Four of these conductors share a flat plastic face on a drone's sensor pod and form a wide-band ground-radar antenna, and a second face carries four more. One shape has to serve all quadrants, turned or flipped. From the face's centre a quadrant offers 54 mm sideways and 15.8 mm in height; the conductors mustn't touch each other, nor a small boss that reaches 3.6 mm from the centre. A feed wire comes through the face 14 mm to the side and 3 mm up, and has to be soldered on. The longer the conductor, the lower it reaches in frequency. It is out in the rain, and 320 are needed a year.

A thin flat conductor that widens quickly from the centre gives the wide band; past 24.5 mm its lower edge slants up to a point. I cut it by laser from 0.3 mm brass, which solders well and is light enough to be bonded straight to the plastic. Tin on both faces keeps it solderable whichever way up it lies.

It reaches 49 mm out and 15.5 mm high, close to the limits. The inner end is cut off at a slant that passes 4.3 mm from the centre, clear of the boss. The lower edge stays 0.5 mm off the centre line, so two mirrored pieces leave a 1 mm gap; side by side they come no nearer than 3 mm.

A 1 mm hole at (14, 3) takes the stripped feed wire, which is soldered from outside.

The model, in build123d:

```python
"""Antenna petal."""

import math
from functools import cache
from build123d import *

PETAL = [(49, 15.5), (11.5, 15.5), (9.5, 12), (1.5, 5), (5, 0.5), (24.5, 0.5)]
PETAL_T = 0.3
FEED_X, FEED_Z, FEED_D = 14, 3, 1  # each feed wire is soldered through its petal
UP = (0, 0, 1)


def chamfered(points):
    """A corner (a, b, c) is broken by c."""
    out = []
    for before, here, after in zip([points[-1], *points], points, [*points[1:], points[0]]):
        if len(here) == 2:
            out.append(here)
            continue
        for other in (before, after):
            share = here[2] / math.dist(here[:2], other[:2])
            out.append((here[0] + (other[0] - here[0]) * share, here[1] + (other[1] - here[1]) * share))
    return out


def outline(points, plane=Plane.XZ, radius=0):
    with BuildSketch(plane) as sketch:
        with BuildLine():
            Polyline(*chamfered(points), close=True)
        make_face()
        if radius:
            fillet(sketch.vertices(), radius)
    return sketch.sketch


@cache
def make_petal():
    with BuildPart() as petal:
        extrude(outline(PETAL, Plane.XY), PETAL_T, dir=UP)
        with Locations((FEED_X, FEED_Z)):
            Hole(FEED_D / 2)
    return petal.part


result = make_petal()
```
